- Closes the stretch of slot between two carriages that travel together, and tows the second one until a fixture plate joins them.
- Origin: midway between the carriages, on their screw seats.
- Ribs on the carriages face each other 46 mm apart, 10 mm wide and 4 mm high above the seats.
- M3 threads at x = ±17.5 mm, 7 mm deep.
- The slot is 12 mm wide. Openings beside the piece may be 1.5 mm at most.
- The fixture plate lies flat across the ribs, 4 mm above the seats.
- Load: only the rolling friction of one carriage. Dry chips.
- Two per axis, 3,000 a year.

This is a flat cover with a light towing job, so I cut it by laser from 3 mm aluminium 5052-H32 sheet. It needs no die.

At 45.8 mm long it leaves 0.1 mm at each rib, and at 10 mm wide it leaves 1 mm on each side of the slot. Its top stays 1 mm below the fixture plate.

Screw heads mustn't rise into that gap, so the two 3.4 mm holes have 90° countersinks, 6.8 mm across. These are 1.7 mm deep, leaving 1.3 mm of straight hole below. The corners have a 0.5 mm radius.

The part in OpenSCAD (millimetres):

```openscad
// Filler.

$fn = 96;

CENTRES = 85;
RIB_W = 10;
LUG_X = 25;
FILLER_L = 45.8;
FILLER_T = 3;
FILLER_SINK = 6.8;
SHEET_R = 0.5;
CLEAR_3 = 3.4;
SIDES = [-1, 1];
FILLER_X = [for (s = SIDES) s * (CENTRES / 2 - LUG_X)];
eps = 0.01;

module rounded_rectangle(l, w, r) {
    offset(r = r)
        square([l - 2 * r, w - 2 * r], center = true);
}

// Through hole with a 90 degree countersink, its top at z = t
module countersink_hole(r, sink_r, t) {
    rotate_extrude()
        polygon([
            [0, -eps],
            [r, -eps],
            [r, t - (sink_r - r)],
            [sink_r + eps, t + eps],
            [0, t + eps]
        ]);
}

difference() {
    linear_extrude(height = FILLER_T)
        rounded_rectangle(FILLER_L, RIB_W, SHEET_R);
    for (x = FILLER_X)
        translate([x, 0, 0])
            countersink_hole(CLEAR_3 / 2, FILLER_SINK / 2, FILLER_T);
}
```
